- In a dropout fuse cutout a sprung copper leaf presses on the fuseholder's cap. When the fuse blows the cap sinks, and the leaf may follow it by only 5 mm. This pin, fixed to the leaf, sets that limit.
- Datum: the leaf's upper face at the pin. The leaf is 1.5 mm thick there, with a 4.1 mm hole.
- Below the leaf, the cap's flat nose comes within 0.9 mm of the leaf's lower face beside the hole.
- Above, a steel hood has an 8 mm hole in a flat 13 mm across. With the contact closed, that flat's upper face is 27.5 mm above the datum.
- A loose sleeve, bore 6.4 mm and 20 mm long, rides on the pin inside the contact spring.
- The spring has 5.5 N/mm and is compressed 16 mm when closed.
- The leaf bends at its root, 69 mm to one side of the pin, so the pin tilts as the leaf drops.
- Outdoors, -40 to 55 °C, never serviced.
- Yearly need: 100,000.

Length is what matters here. The hood's flat is 27.5 mm above the leaf and the leaf may drop 5 mm, so the head's underside stands 32.5 mm above the leaf. The pin tilts with the leaf, so the head's far edge lands first and stops the leaf after 5 × 69 / (69 + 5.5) = 4.6 mm, within the limit.

- **Process and material:** a headed pin at 100,000 a year suits cold heading. Stainless 304 needs no coating that the sliding could wear off.
- **Head:** 11 × 1.5 mm. It overlaps the 8 mm hole by 1.5 mm all round and fits the 13 mm flat. At under twice the 6 mm shank it can be upset from the wire.
- **Shank:** 6 mm, loose in the 6.4 mm sleeve, with 1 mm all round in the hood so that it can tilt with the leaf.
- **Tail:** 4 mm, peened to 6.5 × 0.6 mm under the leaf. That leaves about 0.3 mm to the cap; a normal rivet head would hit it.
- **Load:** at the stop the spring still pushes with 5.5 × 11.4 = 63 N, or 63 / 12.6 mm² = 5 MPa of tension in the tail. Bending adds far more: the head bears on its edge and the pin leans 4°, which puts the force 5.5 + 2.2 = 7.7 mm off the tail. That makes 63 × 7.7 / 6.3 mm³ = 77 MPa, so 82 MPa in all, against about 205 MPa at yield for annealed 304.

The part in OpenSCAD (millimetres):

```openscad
// Guide pin.

$fn = 96;

ARM_Y = 141;
PIVOT = [-120, 184.5];
LEAN = 2.5;
TUBE_X = -51;
CAP_Y = -282;
CAP_DOME = 13.5;
DOME_Y = PIVOT[1] + TUBE_X * sin(LEAN) + CAP_Y * cos(LEAN) + ARM_Y;
STRIP_T = 1.5;
HOOD_T = 2.5;
DIMPLE_H = 4.5;
RECESS_D = 14;
RECESS_H = 4.5;
HOOD_TOP = -STRIP_T - HOOD_T;
SEAT_Y = DOME_Y - (CAP_DOME * sqrt(2) - RECESS_D / 2 - RECESS_H);
GUIDE_HEAD = [11, 1.5];
GUIDE_LIFT = 5;  // gap between the head and the hood's flat when the contact is closed
GUIDE_D = 6;
GUIDE_TAIL = 4;
GUIDE_PEEN = [6.5, 0.6];
GUIDE_L = SEAT_Y - STRIP_T - RECESS_H - (HOOD_TOP + DIMPLE_H - GUIDE_LIFT);

// Half the section, from the head down; z = 0 is the shoulder that stands on the leaf.
module guide_pin_profile(tail) {
    d = GUIDE_HEAD[0];
    t = GUIDE_HEAD[1];
    polygon(concat([
        [0, GUIDE_L + t],
        [d / 2 - 0.4, GUIDE_L + t],
        [d / 2, GUIDE_L + t - 0.4],
        [d / 2, GUIDE_L],
        [GUIDE_D / 2, GUIDE_L],
        [GUIDE_D / 2, 0],
        [GUIDE_TAIL / 2, 0]
    ], tail));
}

tail = [
    [GUIDE_TAIL / 2, -STRIP_T],
    [GUIDE_PEEN[0] / 2, -STRIP_T],
    [GUIDE_PEEN[0] / 2, -STRIP_T - GUIDE_PEEN[1]],
    [0, -STRIP_T - GUIDE_PEEN[1]]
];

rotate_extrude()
    guide_pin_profile(tail);
```
